Cover of a palm-sized racing quadcopter; it also carries camera and video transmitter. Sizes in mm from the craft's centre on the floor: x left, y back, z up.

- Base plate: top at z = 2.4; M1.4 screws from below at (0, −18.4), (±15.7, 0).
- Camera: pivot at y −12.9, z 24; body 11.8 wide; 2.9 trunnions to x = ±6.7; M1.2 side screws. The 10 mm lens reaches 9.7 forward and tilts −9° to 25°.
- Transmitter: top at z = 26.4, M1.4 screws at (0, 2.5), (0, 12.5).
- Antenna bush at (3.2, −7), seat z = 32.9: 3.4 hole, 1.2 panel.
- Receiver's 0.5 wire leaves on the right.
- Boards reach x = ±12.3 below z = 16.7; motor plugs under them ±13.7 at z 8 to 12; plugs on top ±8.1 up to z = 23.
- Blades: 31 mm discs at (±23.3, ±23.3), z 13 to 17.
- Motor leads enter at the sides; battery and USB plug from behind.
- Knocks at 1 m/s; 20,000 a year.

Thin, tough and full of seats, this is an injection moulding in polycarbonate with a wall of about 1 mm.

The upper body is about 16 mm wide, which suits the camera and its trunnions. Amidships it flares to about 35 mm at the foot, which passes between the blade discs, clears the boards and plugs and reaches the side screws. The lower edge arches up in front for motor leads, and higher behind for battery and USB.

Screw bosses are 3.4 mm across with 1.15 mm pilot holes. Two more hang from the roof for the transmitter.

Inside each cheek a rib has a notch, open below and behind, that stops the trunnion above and in front, so the screw holes line up. The cheeks stand 0.1 mm off the trunnions until the screws draw them in. The lens opening is 11.6 mm wide, and its rim ends the tilt.

Flanks are drafted. Slides form the opening, both cheeks and the 1.2 mm aerial hole.

The part in CadQuery (millimetres):

```python
"""Canopy."""

import math
import cadquery as cq

DRAFT = 1
CORE_DRAFT = 0.6
LEAD_IN = 0.3
PEG_PLAY = 0.1  # of a moulded peg or spigot in its hole
WHEELBASE = 66
MOTOR_SCREW = (1.4, 4, 2.5, 0.8)  # the craft stands on these heads
M14_CLEAR = 1.5
M14_PILOT = 1.15
M12_CLEAR = 1.35
PLATE_Z = MOTOR_SCREW[3]
PLATE_T = 1.6
DECK = PLATE_Z + PLATE_T
STACK_PITCH = 16  # the standard 16 x 16 pattern of micro flight stacks
SKIN_ROWS = [  # y, half width of the body, flare of the wing beyond it, height of the roof, depth of its shoulder
    (-19.6, 3.0, 0, 31.6, 2.6),
    (-19.3, 4.5, 0, 32.8, 3.6),
    (-18.6, 6.0, 0, 34.0, 4.4),
    (-17.4, 7.2, 0, 34.8, 4.8),
    (-15.9, 7.9, 0, 35.2, 5.0),
    (-14.3, 8.2, 0.4, 35.4, 5.6),
    (-12.7, 8.3, 1.9, 35.6, 6.6),
    (-11.0, 8.3, 4.3, 35.8, 7.4),
    (-9.0, 8.3, 6.6, 36.0, 7.8),
    (-6.8, 8.3, 8.2, 36.2, 8.0),
    (-4.0, 8.3, 9.1, 36.4, 8.0),
    (0.0, 8.3, 9.4, 36.4, 8.0),
    (4.0, 8.3, 9.1, 36.1, 7.8),
    (6.8, 8.3, 8.2, 35.6, 7.4),
    (9.0, 8.3, 6.6, 35.1, 7.0),
    (11.0, 8.3, 4.3, 34.4, 6.6),
    (13.5, 8.2, 1.8, 33.3, 6.4),
    (16.5, 8.0, 0.4, 31.6, 6.2),
    (20.0, 7.5, 0, 29.0, 6.0),
    (24.0, 6.6, 0, 25.2, 5.6),
]
ROOM_ROWS = [  # the same inside a 1 mm wall, which thickens in the brow
    (-18.5, 2.8, 0, 28.6, 2.0),
    (-18.2, 4.2, 0, 29.8, 2.6),
    (-17.6, 5.4, 0, 31.0, 3.0),
    (-16.7, 6.4, 0, 32.2, 3.2),
    (-15.5, 6.9, 0, 33.2, 3.6),
    (-13.9, 7.15, 0.3, 34.0, 4.4),
    (-12.1, 7.25, 1.9, 34.6, 6.2),
    (-10.3, 7.25, 4.4, 34.85, 7.1),
    (-8.3, 7.25, 6.7, 35.05, 7.3),
    (-6.3, 7.25, 8.2, 35.2, 7.4),
    (-3.8, 7.25, 9.05, 35.35, 7.3),
    (0.0, 7.25, 9.35, 35.35, 7.3),
    (3.8, 7.25, 9.05, 35.05, 7.1),
    (6.3, 7.25, 8.2, 34.65, 6.7),
    (8.3, 7.25, 6.7, 34.2, 6.4),
    (10.3, 7.25, 4.4, 33.55, 6.0),
    (12.9, 7.15, 1.8, 32.4, 5.6),
    (16.0, 6.95, 0.35, 30.7, 5.4),
    (19.5, 6.5, 0, 28.0, 5.1),
    (23.5, 5.6, 0, 24.3, 4.7),
]
FLANK = [(0, 1), (0.22, 1), (0.44, 1), (0.62, 0.62), (0.81, 0.22), (1, 0.04)]  # share of the flank's height, share of the flare
ROOF_FULLNESS = 0.6
FRONT_ARCH = [(-18.3, DECK), (-14.4, 14.2), (-7.5, 14.2), (-2.9, 10), (-2.5, DECK)]  # y, z of the opening for the motor leads
REAR_ARCH = [(2.5, DECK), (2.9, 10), (7.5, 14.2), (12.5, 19), (24.5, 35), (29, DECK)]  # open for cell and USB plug
ARCH_R = 3.5
WINDOW_W = 11.6
WINDOW_Z = (17.7, 32.4)
WINDOW_BACK = -14.6
BOSS_D = 3.4
CHIN_SCREW = (0, -18.4)
LEG_SCREWS = [(15.7, 0), (-15.7, 0)]
PILOT_DEPTH = 5
CHIN_BORE = 11  # the chin's pilot hole runs on up the rib
CHEEK_X = 8.8
CHEEK_D = 3.4
SADDLE_Y = (-2.7, 1.4)  # from the pivot: a rib inside each cheek, whose notch is the trunnion's seat
SADDLE_PLAY = 0.2  # beside the ball
CHEEK_PLAY = 0.1  # at each trunnion's end, until the screws draw the cheeks in
VENT = (3.6, 2.2)
VENT_Y = -12.5
AERIAL_HOLE = (1.2, -1.5, 27)  # diameter, y, z: in the right flank, further from any blade than the aerial stands out
PIVOT_Y = -12.9
PIVOT_Z = 24
BALL_FLAT = 5.9
TRUNNION_X = 6.7
TRUNNION_D = 2.9
LENS_D = 10
ANTENNA_XY = (3.2, -7)
ANTENNA_SEAT_Z = 32.9
ANTENNA_SEAT = (5, 1.2)  # diameter, thickness
ANTENNA_HOLE = 3.4  # passes a U.FL plug on its lead, which needs 3.2
TRANSMITTER = (11, 18, 0.8)
TRANSMITTER_Z = 25.6
TRANSMITTER_HOLES = [(0, 2.5), (0, 12.5)]


def slope(degrees):
    return math.tan(math.radians(degrees))


CANOPY_HOLES = [CHIN_SCREW, *LEG_SCREWS]


def cone(low, high, height, at):
    """An upright cone that stands on the given point."""
    return cq.Solid.makeCone(low, high, height, cq.Vector(*at))


def arch(plane, poles):
    """A closed section: the uniform cubic B-spline of the poles, and a line from foot to foot."""
    spans = len(poles) - 3
    knots = [poles[0]]
    for i in range(1, spans):
        # weights of the three poles that act at a knot, in twelfths
        weights = (3, 7, 2) if i == 1 else (2, 7, 3) if i == spans - 1 else (2, 8, 2)
        knots.append(tuple(sum(w * p[k] for w, p in zip(weights, poles[i : i + 3])) / 12 for k in (0, 1)))
    knots.append(poles[-1])
    tangents = [tuple(3 * (b[k] - a[k]) for k in (0, 1)) for a, b in (poles[:2], poles[-2:])]
    return (
        cq.Workplane(plane)
        .spline(knots, tangents=tangents, parameters=[float(i) for i in range(spans + 1)], scale=False)
        .close()
        .val()
    )


def arched_body(rows, base):
    """Arches from foot to foot, lofted from nose to tail. Flanks and nose lean in by the draft."""
    sections = []
    for y, half, flare, roof, shoulder in rows:
        tall = roof - shoulder - base
        flank = [(half + flare * share - slope(DRAFT + flare / 8) * (base + tall * rise - DECK), base + tall * rise) for rise, share in FLANK]
        poles = [*flank, (ROOF_FULLNESS * flank[-1][0], roof), (0, roof)]
        poles += [(-x, z) for x, z in poles[-2::-1]]
        lean = slope(DRAFT * min(y, 0) / rows[0][0])
        plane = cq.Plane(origin=(0, y - DECK * lean, 0), xDir=(1, 0, 0), normal=(0, -1, lean))
        sections.append(arch(plane, poles))
    return cq.Workplane(obj=cq.Solid.makeLoft(sections))


def boss_cone(height, way):
    """A screw boss that widens upward (1) for the core, or narrows (-1) for the cavity."""
    half = way * height / 2 * slope(CORE_DRAFT)
    return BOSS_D / 2 - half, BOSS_D / 2 + half, height


def canopy_skin():
    """The outside, with chin rib, screw cheeks, vent and the antenna's seat."""
    seat = (*ANTENNA_XY, ANTENNA_SEAT_Z)
    cheeks = cq.Workplane("YZ", origin=(0, PIVOT_Y, PIVOT_Z)).cylinder(2 * CHEEK_X, CHEEK_D / 2)
    antenna_hole = cq.Workplane("XY", origin=seat).circle(ANTENNA_HOLE / 2).extrude(-ANTENNA_SEAT[1])
    vent = cq.Workplane("XY", origin=(0, VENT_Y, ANTENNA_SEAT_Z)).slot2D(*VENT).extrude(5)
    return (
        arched_body(SKIN_ROWS, DECK - 1.5)
        .union(cone(*boss_cone(WINDOW_Z[0], -1), (*CHIN_SCREW, DECK - 1)))
        .union(cheeks)
        .cut(cone(ANTENNA_SEAT[0] / 2, ANTENNA_SEAT[0] / 2 + 5 * slope(3 * DRAFT), 5, seat))
        .cut(antenna_hole)
        .cut(vent)
    )


def camera_saddle():
    """Rib inside the left cheek. Its notch opens down and back, stops the trunnion above and in front, and has the clamping face for its floor."""
    seat, (front, rear) = (TRUNNION_D + PEG_PLAY) / 2, SADDLE_Y
    notch = (
        cq.Workplane("YZ", origin=(TRUNNION_X + CHEEK_PLAY, PIVOT_Y - seat + LENS_D / 2, PIVOT_Z + seat - LENS_D / 2))
        .rect(LENS_D, LENS_D)
        .extrude(-CHEEK_D)
        .edges("|X")
        .fillet(seat)
    )
    return (
        cq.Workplane("XY", origin=(BALL_FLAT + SADDLE_PLAY, PIVOT_Y + front, PIVOT_Z - CHEEK_D / 2))
        .rect(CHEEK_D, rear - front, centered=False)
        .extrude(LENS_D, taper=-CORE_DRAFT)
        .cut(notch)
    )


def canopy_room():
    """The inside, less the bosses and ribs that hang into it."""
    room, saddle, tall = arched_body(ROOM_ROWS, DECK - 2), camera_saddle(), 10
    for at in CANOPY_HOLES:
        room = room.cut(cone(*boss_cone(WINDOW_Z[0] + 1, 1), (*at, DECK - 2.2)))
    for at in TRANSMITTER_HOLES:
        room = room.cut(cone(*boss_cone(tall, 1), (*at, TRANSMITTER_Z + TRANSMITTER[2])))
    antenna = cone(
        ANTENNA_SEAT[0] / 2 + 1,
        ANTENNA_SEAT[0] / 2 + 1 + tall * slope(3 * DRAFT),
        tall,
        (*ANTENNA_XY, ANTENNA_SEAT_Z - ANTENNA_SEAT[1]),
    )
    return room.cut(antenna).cut(saddle).cut(saddle.mirror("YZ"))


def canopy_arches():
    """What lies under the canopy's lower edge; the chin's boss stays whole."""
    far = WHEELBASE / 2
    points = [(-far, -DECK), (far, -DECK), (far, DECK), *REAR_ARCH[::-1], *FRONT_ARCH[::-1], (-far, DECK)]
    edge = (
        cq.Sketch()
        .polygon([*points, points[0]])
        .vertices(cq.selectors.BoxSelector((-far, DECK + 1, -1), (far, PIVOT_Z, 1)))
        .fillet(ARCH_R)
    )
    return (
        cq.Workplane("YZ", origin=(-far, 0, 0))
        .placeSketch(edge)
        .extrude(2 * far)
        .cut(cone(*boss_cone(WINDOW_Z[0] - DECK, 1), (*CHIN_SCREW, DECK)))
    )


def lens_window(reach):
    return (
        cq.Workplane("XZ", origin=(0, WINDOW_BACK, sum(WINDOW_Z) / 2))
        .slot2D(WINDOW_Z[1] - WINDOW_Z[0], WINDOW_W, 90)
        .extrude(reach)
    )


def canopy_pilots():
    """Pilot holes of the thread-forming screws: chin, legs, transmitter."""
    lean = PILOT_DEPTH / 2 * slope(CORE_DRAFT)
    pilots = cq.Workplane("XY")
    for at in [*[(*at, DECK) for at in CANOPY_HOLES], *[(*at, TRANSMITTER_Z + TRANSMITTER[2]) for at in TRANSMITTER_HOLES]]:
        pilots = pilots.union(cone(M14_PILOT / 2 + lean, M14_PILOT / 2 - lean, PILOT_DEPTH, at))
        pilots = pilots.union(cone(M14_CLEAR / 2, M14_PILOT / 2, LEAD_IN, at))
    deep = CHIN_BORE - PILOT_DEPTH
    return pilots.union(
        cone(M14_PILOT / 2 - lean, M14_PILOT / 2 - lean - deep * slope(CORE_DRAFT), deep, (*CHIN_SCREW, DECK + PILOT_DEPTH))
    )


def aerial_hole(reach):
    size, y, z = AERIAL_HOLE
    return cq.Workplane("YZ", origin=(-BALL_FLAT, y, z)).circle(size / 2).extrude(BALL_FLAT - reach)


def make_canopy():
    canopy = canopy_skin()
    for cut in [canopy_room(), canopy_arches(), lens_window(LENS_D), canopy_pilots(), aerial_hole(STACK_PITCH)]:
        canopy = canopy.cut(cut)
    pivot = cq.Workplane("YZ", origin=(0, PIVOT_Y, PIVOT_Z)).cylinder(WHEELBASE / 2, M12_CLEAR / 2)
    return canopy.cut(pivot)


result = make_canopy()
```
